Each flank of a six-legged toy ends in a flat disc of 15.5 mm radius that wants a clear ornamental band, one per side, so 120,000 a year. Taking the disc's centre as datum, with angles counted from the rear and upwards, a raised collar fills the middle out to 9.3 mm radius, a shaft boss of about 5.3 mm radius stands 12.3 mm out at 310 degrees, and a guide pin with a 2.7 mm foot radius stands 8.7 mm out at 24 degrees. The wall is 1.4 mm thick with three 1.8 mm holes at 11.7 mm radius, at 84, 168 and 252 degrees, mirrored on the other flank; a crank sweeps 2.8 mm above the surface.

A full ring would run into the boss and the guide pin, so the band covers only 62 to 274 degrees. Its end stays about 1.9 mm from the boss. Radially it runs from 9.6 to 13.8 mm, just outside the collar and inside the disc's edge.

The three holes are symmetrical about 168 degrees, and I make the band symmetrical about the same line. One moulding then serves both flanks, turned round, and no second shape is needed.

It is 1.3 mm thick, 1.5 mm below the crank, with its outer edges rounded by 0.4. Clear polycarbonate gives the look and stands up to knocks. Three pegs with crush ribs, 1.9 mm over the ribs and 1.6 mm long, hold it in the wall. The ring lies in one half of the mould and the pegs in the other.

CAD program (CadQuery, mm):

```python
"""Trim ring."""

from math import cos, degrees, radians, sin
import cadquery as cq

TIGHT = 0.1  # a press fit is this much larger than its hole: small ones on four crush ribs only
RIB_WIDTH, RIB_ROOM = 0.3, 0.16  # a crush rib, and the clearance between the ribs
LEAD_IN = 0.3


def polar(radius, angle):
    return radius * cos(radians(angle)), radius * sin(radians(angle))


HIP_PEG = 1.8
TRIM_RADII = (9.6, 13.8)
TRIM_SPAN = (62, 274)
TRIM_THICK = 1.3
TRIM_PEGS = [polar(11.7, sum(TRIM_SPAN) / 2 + a) for a in (-84, 0, 84)]


def sector(inner, outer, start, end):
    middle = (start + end) / 2
    return (
        cq.Workplane("XY")
        .moveTo(*polar(outer, start))
        .threePointArc(polar(outer, middle), polar(outer, end))
        .lineTo(*polar(inner, end))
        .threePointArc(polar(inner, middle), polar(inner, start))
        .close()
    )


def ribbed_outline(body, crest):
    """A circle with four crush ribs whose crests lie on the diameter crest."""
    land, foot = degrees(RIB_WIDTH / crest), degrees((RIB_WIDTH + RIB_ROOM) / body)
    outline = cq.Workplane("XY").moveTo(*polar(body / 2, foot - 45))
    for turn in (0, 90, 180, 270):
        outline = (
            outline.threePointArc(polar(body / 2, turn), polar(body / 2, turn + 45 - foot))
            .lineTo(*polar(crest / 2, turn + 45 - land))
            .threePointArc(polar(crest / 2, turn + 45), polar(crest / 2, turn + 45 + land))
        )
        if turn < 270:
            outline = outline.lineTo(*polar(body / 2, turn + 45 + foot))
    return outline.close()


def ribbed_pin(hole, length, lead=LEAD_IN):
    """A pin that grips in a plain hole of that size."""
    envelope = cq.Workplane("XY").circle(hole / 2 + TIGHT).extrude(-length).faces("<Z").chamfer(lead + TIGHT)
    return ribbed_outline(hole - RIB_ROOM, hole + TIGHT).extrude(-length).intersect(envelope)


part = sector(*TRIM_RADII, *TRIM_SPAN).extrude(TRIM_THICK).faces(">Z").edges().fillet(0.4)
for x, y in TRIM_PEGS:
    part = part.union(ribbed_pin(HIP_PEG, 1.6).translate((x, y, 0)))

result = part
```
